- It turns the swing of a toy robot's thigh into the lift of a pushrod.
- Datum: the hip axis, at the inner face of the hip frame. Inboard is toward the robot's middle.
- A fixed 5 mm steel axle runs along the axis.
- The frame's lower rim stands 0.25 inboard of the datum, from 7.8 below the axis downward.
- The frame's lug for the knee link, 9.4 mm across, runs inboard 22 behind the axis and 1 below it.
- The thigh's lug comes through the frame and ends 1.45 inboard. It is a ring sector from 7 to 12.5 mm radius, 25° to each side of straight ahead, with a pilot hole for a 2.6 mm screw at 9.75.
- The rod's fork lies 7 to 15 behind the axis and begins 3.55 inboard. Its level slot is 6.16 high.
- A thigh swing of 12° each way must move the rod by 2.6 each way.
- Worst load: 136 N at the fork.
- It works dry. 200,000 a year.

The stroke sets the lever: 2.6 / sin 12° = 12.5 mm, straight behind the axis, which falls inside the fork.

A 6 mm pin, 4 long, fills the slot with 0.16 of play. Under 136 N it bends with 136 × 2.15 / 20.8 mm³ = 14 MPa. Acetal carries that easily and slides dry, so pin and plate are one moulding. A 2.2 mm core keeps the pin from sinking.

One screw in a clearance hole would let the crank shift under the torque of 1.7 N m. The plate therefore has a recess, 1.2 deep, that fits round the lug with 0.15 of play at its curved sides and 0.07 at its ends, 0.05 of which comes from the lug's draft, and the screw only holds the two together. The recess's end face sees 174 N. The relief described next leaves the top 0.5 of its wall thin or missing over the outer 1.5, so that corner isn't counted: 174 / (1.2 × 5.5 − 0.5 × 1.5) = 30 MPa.

The plate is 3 thick, which leaves 0.25 to the frame's face round the axle and 0.3 to the fork. A flat outboard face leaves nothing to the frame's lower rim, over which the plate's front corner swings by up to 1.7: when the thigh slides outward by its 0.25 of play, the plate's edge catches there. That face is therefore cut back by 0.5 at the front corner, in all that swings lower than 7.3 below the axis. This leaves 0.5 − 0.25 = 0.25 to the rim with the thigh fully out. Both front corners have the relief, so that one crank fits either leg. The plate's outline wraps the recess and narrows to the pin. The 5.1 bore turns on the axle.

The part in build123d (millimetres):

```python
"""Hip crank."""

from functools import cache
from math import copysign, dist, radians, tan
from build123d import *

X, Y, Z = Vector(1, 0, 0), Vector(0, 1, 0), Vector(0, 0, 1)
CUT = Mode.SUBTRACT
CORE_DRAFT = 0.6
CLEAR_D = 2.9
LEAD_IN, LAND = 0.3, 2.8  # the chamfer on posts, sockets, pins and bores; how much of a bore goes without draft


def across(way, point=(0, 0), level=0.0):
    """The plane square to way, level along it, with its origin on point: (y, z), (x, z) or (x, y)."""
    k = [abs(v) for v in way].index(1)
    origin = [*point[:k], 0, *point[k:]]
    return Plane(Vector(origin) + way * level, x_dir=Y if way.X else X, z_dir=way)


def turned(plane, profile, radius=0.0):
    """A body of revolution about the plane's normal, from (radius, height) points; radius rounds its outer corners."""
    face = Face(Wire.make_polygon([(r, 0, h) for r, h in profile]))
    if radius:
        face = face.fillet_2d(radius, [v for v in face.vertices() if any(dist((v.X, v.Z), p) < 1e-6 for p in profile[2:-1])])
    return plane.location * Solid.revolve(face, 360, Axis.Z)


def peg(plane, d, start, end, draft=0.0):
    """A round along the plane's normal: d across at start, and wider by its draft toward end."""
    return turned(plane, [(0, start), (d / 2, start), (d / 2 + abs(end - start) * tan(radians(draft)), end), (0, end)])


def sketch(outline, way, level=0.0):
    """A face square to way from corners (a, b) or (a, b, radius)."""
    spots = [across(way, corner[:2], level).origin for corner in outline]
    face = Face(Wire.make_polygon(spots))
    for spot, corner in zip(spots, outline):
        if len(corner) > 2 and corner[2] > 0:
            face = face.fillet_2d(corner[2], [v for v in face.vertices() if (Vector(v) - spot).length < 1e-6])
    return face if face.normal_at().dot(way) > 0 else -face


def prism(outline, way, start, end, draft=0.0):
    """An outline drawn at start and extruded along way to end, narrowing by its draft."""
    face, run = sketch(outline, way, start), way * (end - start)
    return Solid.extrude_taper(face if end > start else -face, run, draft) if draft else Solid.extrude(face, run)


def pin(plane, d, tip, root, draft=0.0):
    """A peg with a lead-in at its tip."""
    lead = copysign(LEAD_IN, root - tip)
    return turned(plane, [(0, tip), (d / 2 - LEAD_IN, tip), (d / 2, tip + lead), (d / 2 + abs(root - tip) * tan(radians(draft)), root), (0, root)])


def seat_hole(plane, d, mouth, floor, land=LAND):
    """A bore that is true to size over a land at its floor, has draft from there on, and a lead-in at its mouth."""
    inward = copysign(1, floor - mouth)
    lead, rest = inward * LEAD_IN, abs(floor - mouth) - LEAD_IN - land
    r, knee = (d / 2 + rest * tan(radians(CORE_DRAFT)), [(d / 2, floor - inward * land)] if land else []) if rest > 0 else (d / 2, [])
    return turned(plane, [(0, mouth - lead), (r + 2 * LEAD_IN, mouth - lead), (r, mouth + lead), *knee, (d / 2, floor), (0, floor)])


def sector(plane, radii, half, start, end):
    """Part of a ring, half degrees to each side of the plane's -x, drawn at start and narrowing toward end."""
    (inner, outer), lean, wide = radii, abs(end - start) * tan(radians(0.5)), 30 * tan(radians(half))
    wedge = plane.location * prism([(0, 0), (-30, wide), (-30, -wide)], Z, start, end, 0.5)
    return turned(plane, [(inner, start), (outer, start), (outer - lean, end), (inner + lean, end)]) & wedge


HIP = (1, 193)
HIP_AXLE_D = 5
STOP_R, STOP_HALF, STOP_KEY = (7, 12.5), 25, 1.2  # the thigh's lug: radii, half its angle, depth in the crank. The ends of its slot in the frame stop the hip
STOP_SCREW = (HIP[0] - sum(STOP_R) / 2, HIP[1])
HIP_CRANK = 12.5
HIP_PIN = 6
PIN_L = 4
CRANK_T = 3
HIP_SWING = 12
CRANK_RELIEF = (7.3, 0.5)  # clears the frame's lower rim: how far below the axis it begins at full swing, and its depth


@cache
def make_hip_crank():
    """It swings on the hip's axle, keyed and screwed to the thigh's lug; its pin, on +x, works a pushrod.

    z = 0 is the plate's inboard face, 3.25 inboard of the hip frame's; z points outboard, and +x to the robot's back.
    """
    spot = across(Z, (HIP_CRANK, 0))
    with BuildPart() as crank:
        with BuildSketch():
            with Locations([(-9.3, 2.8), (-9.3, -2.8)]):
                Circle(4.8)
            with Locations((HIP_CRANK, 0)):
                Circle(HIP_PIN / 2 + 1.2)
            make_hull()
        extrude(amount=CRANK_T)
        add(pin(spot, HIP_PIN, -PIN_L, 1))
        add(sector(Plane.XY, (STOP_R[0] - 0.1, STOP_R[1] + 0.1), STOP_HALF + 0.1, CRANK_T + 0.01, CRANK_T - STOP_KEY), mode=CUT)
        low, deep = CRANK_RELIEF
        for side in (1, -1):  # at both front corners, as the crank fits either leg
            add(prism([(-20, side * low), (0, side * low), (0, side * 20), (-20, side * 20)], Z, CRANK_T - deep, CRANK_T + 1).rotate(Axis.Z, side * HIP_SWING), mode=CUT)
        add([seat_hole(Plane.XY, HIP_AXLE_D + 0.1, 0, CRANK_T), peg(across(Z, (STOP_SCREW[0] - HIP[0], 0)), CLEAR_D, -1, CRANK_T), peg(spot, 2.2, -2.5, 5)], mode=CUT)
    return crank.part


result = make_hip_crank()
```
